Five ink tanks ride up and down on a printer's carriage. Design what holds them; 300 sets a year.

- Tanks: 60 mm wide, 70 mm deep, in a row at 62 mm pitch. Their middles are 47 mm in front of an upright carriage plate.
- Each has a 7 mm spigot, 12 mm long, under its middle, and two M4 inserts in its floor, 36 mm apart along the row.
- The first tank, for white ink, also has a return spigot of the same size and a stirrer socket, 8 mm wide and 6 mm long, 20 mm in front of and behind its middle.
- The plate has M4 threads 24 mm above the tanks' floors, at -130, -23 and +90 mm from the row's middle; white is at the minus end.
- A cover's inner face lies 84 mm from the plate.
- Full tanks weigh 2.6 kg; with acceleration, allow 38 N.
- Ink may drip.

The tanks bring their own threaded inserts, so they need no walls or straps, only a shelf to be screwed to from below. A single angle gives that shelf and the leg that fixes it to the plate.

The shelf is 310 mm long, five pitches, and 82 mm deep: flush with the tanks' fronts and 2 mm short of the cover. Behind the tanks, 12 mm stay free for the leg and its screw heads. The leg is 36 mm high.

38 N at 47 mm makes 1.8 N m. Across 310 mm of 2 mm sheet that is 9 MPa at the bend, so thicker metal would only add weight to be lifted.

Each tank has a 10 mm hole for its spigot and two screw holes; the white one has two holes more. 5052 is laser-cut and folded once, and anodising protects it from spilt ink and cleaner.

The part in CadQuery (millimetres):

```python
"""Tank rack. The plate's face lies on x = -130 with the tanks toward -x, their floors on z = 72 and the row's middle on y = 160."""

import cadquery as cq

BOTH = (-1, 1)
CLEAR = {3: 3.4, 4: 4.5, 5: 5.5, 6: 6.6, 8: 9}  # ISO 273 medium
PLATE_X = -130
TANKS, TANK_PITCH, TANK_X, TANK_MID, TANK, TANK_SCREWS = 5, 62, -177, 160, (70, 60, 128), 36
TANK_Y = [TANK_MID + (k - (TANKS - 1) / 2) * TANK_PITCH for k in range(TANKS)]
SHELF_Z = 72
RACK_T = 2
RACK_H = 36
RACK_SCREWS = (30, 137, 250)
RACK_ROW = 96
RETURN_SPIGOT = 20

width, under = TANKS * TANK_PITCH, SHELF_Z - RACK_T
front = TANK_X - TANK[0] / 2

# Bent sheet of inside radius RACK_T
rack = (
    cq.Workplane("XZ", origin=(0, TANK_MID + width / 2, 0))
    .moveTo(front, under)
    .lineTo(PLATE_X - 2 * RACK_T, under)
    .tangentArcPoint((PLATE_X, under + 2 * RACK_T), relative=False)
    .lineTo(PLATE_X, under + RACK_H)
    .lineTo(PLATE_X - RACK_T, under + RACK_H)
    .lineTo(PLATE_X - RACK_T, under + 2 * RACK_T)
    .tangentArcPoint((PLATE_X - 2 * RACK_T, under + RACK_T), relative=False)
    .lineTo(front, under + RACK_T)
    .close()
    .extrude(width)
)

plate_holes = (
    cq.Workplane("YZ", origin=(PLATE_X, 0, 0))
    .pushPoints([(y, RACK_ROW) for y in RACK_SCREWS])
    .circle(CLEAR[4] / 2)
    .extrude(-RACK_T)
)

shelf = cq.Workplane("XY", origin=(0, 0, under))
spigot_holes = (
    shelf.pushPoints([(TANK_X, y) for y in TANK_Y] + [(TANK_X + s * RETURN_SPIGOT, TANK_Y[0]) for s in BOTH])
    .circle(10 / 2)
    .extrude(RACK_T)
)
tank_holes = (
    cq.Workplane("XY", origin=(0, 0, under))
    .pushPoints([(TANK_X, y + s * TANK_SCREWS / 2) for y in TANK_Y for s in BOTH])
    .circle(CLEAR[4] / 2)
    .extrude(RACK_T)
)

result = rack.cut(plate_holes).cut(spigot_holes).cut(tank_holes)
```
